The upper frame of a hoist trolley is a welded rectangle. Your part is the cross member at each end of it.

Datum: the frame's middle, across the trolley. The two side members are upright box sections, 200 mm wide and 350 mm high, with inner faces 1,950 mm to each side. Three bearers of the same section butt against your part's inner face, at 1,065 mm to one side and at 1,145 and 1,615 mm to the other. A 12 mm deck is welded on top of everything, so all tops are level.

At full load the bearers bring 40 kN down at 1,065 mm and, at worst, 55 kN at 1,145 mm. The hoist's shafts tolerate a few millimetres of sag. 60 a year.

With level tops and bearers butting against its side, the member wants the same 350 mm depth as its neighbours, and flat faces to weld to. A box tube of 200 × 350 mm gives both, and resists twisting when one bearer is loaded alone.

I take it as resting on the side members' centrelines, 4,100 mm apart. The largest moment is then about 48 kN·m, under the 55 kN load. With an 8 mm wall the section modulus is about 790 cm³, so the stress is 60 MPa and the sag about 3 mm. S355 yields at nearly six times that, but its grade does nothing for fatigue at the welds. Where a bearer 200 mm wide is welded on, a full 60 MPa at each lift is good for about 0.66 million lifts, by detail category 56 of EN 1993-1-9 with a safety factor of 1.35. That is no wide margin for a hoist. The number of lifts must be settled before the tube is ordered; if it is higher, a 12 mm wall brings the stress to 43 MPa and the life to about 1.8 million on the same terms.

The tube is sawn square to 3,900 mm, the distance between the side members, and has no holes. It is welded in and painted with the frame.

CAD program (build123d, mm):

```python
"""Frame end. z runs along the tube from one end, so the frame's middle lies at z = 1950; y is up."""

from build123d import *

FEED_X = 14480
WALL_X = 15100
SADDLE_W = 300
ARM = 80
DROP_L = 700
MAST = 200
MAST_TOP = 3500
GAUGE = 4000
WALK_PLATES = 5
POST_ROOT = 100
POST = 50
POST_L = 970
HANDRAIL = 30
KNEE_RAIL = 20
PANEL_L = 990
PANEL_X = 14275
FESTOON_Y = 2800
BEAM_TOP = 790
SILL_FACE = 110
TIE_W = 200
TIE_H = 300
BOLSTER_L, BOLSTER_W, BOLSTER_H = 1900, 150, 250
FRAME_L, FRAME_W, FRAME_H, FRAME_Y = 2850, 200, 350, 2050
DECK_FAR = 2700
FRAME_FACE = FRAME_Y + FRAME_W / 2
STEP_L = 4260
STOOL_W, STOOL_H, STOOL_L = 120, 200, 660
CHAIN_PITCH = 25.4
CHAIN_RUN = 67
CHAIN_DUCT = 50
CHAIN_DUCT_T = 2.5
CHAIN_DUCT_FROM = 125
CHAIN_DUCT_L = CHAIN_RUN * CHAIN_PITCH - 2 * CHAIN_DUCT_FROM
COLUMN_TOP = 3560
PLUG_Z = 3660
SHELF_T = 12
TUBES = {
    "post": (POST, POST, 3, POST_L + POST_ROOT),
    "handrail": (POST, HANDRAIL, 2.5, (2 * PANEL_X - POST) / WALK_PLATES),
    "knee_rail": (KNEE_RAIL, KNEE_RAIL, 2, (2 * PANEL_X + POST) / WALK_PLATES),
    "panel_handrail": (POST, HANDRAIL, 2.5, PANEL_L),
    "panel_knee_rail": (KNEE_RAIL, KNEE_RAIL, 2, PANEL_L),
    "trolley_handrail": (POST, HANDRAIL, 2.5, STEP_L),
    "trolley_knee_rail": (KNEE_RAIL, KNEE_RAIL, 2, STEP_L),
    "wall_arm": (ARM, ARM, 5, WALL_X - FEED_X + 60),
    "drop_arm": (ARM, ARM, 5, DROP_L),
    "tow_arm": (ARM, ARM, 5, FESTOON_Y + SADDLE_W / 2 + ARM + 20 - FRAME_FACE),
    "deck_outrigger": (ARM, ARM, 5, DECK_FAR - FRAME_FACE),
    "tow_mast": (MAST, MAST, 6, MAST_TOP - BEAM_TOP),
    "trolley_tie": (TIE_W, TIE_H, 8, GAUGE - 2 * SILL_FACE),
    "bolster": (BOLSTER_W, BOLSTER_H, 8, BOLSTER_L),
    "frame_side": (FRAME_W, FRAME_H, 8, FRAME_L),
    "frame_end": (FRAME_W, FRAME_H, 8, 2 * FRAME_Y - FRAME_W),
    "frame_bearer": (FRAME_W, FRAME_H, 8, FRAME_L - 2 * FRAME_W),
    "motor_stool": (STOOL_W, STOOL_H, 10, STOOL_L),
    "chain_duct": (CHAIN_DUCT, CHAIN_DUCT, CHAIN_DUCT_T, CHAIN_DUCT_L + CHAIN_DUCT),
    "plug_post": (ARM, 40, 4, PLUG_Z - COLUMN_TOP - SHELF_T),
}
name = "frame_end"

w, h, wall, length = TUBES[name]
with BuildPart() as piece:
    with BuildSketch():
        RectangleRounded(w, h, 2 * wall)
        RectangleRounded(w - 2 * wall, h - 2 * wall, wall, mode=Mode.SUBTRACT)
    extrude(amount=length)

result = piece.part
```
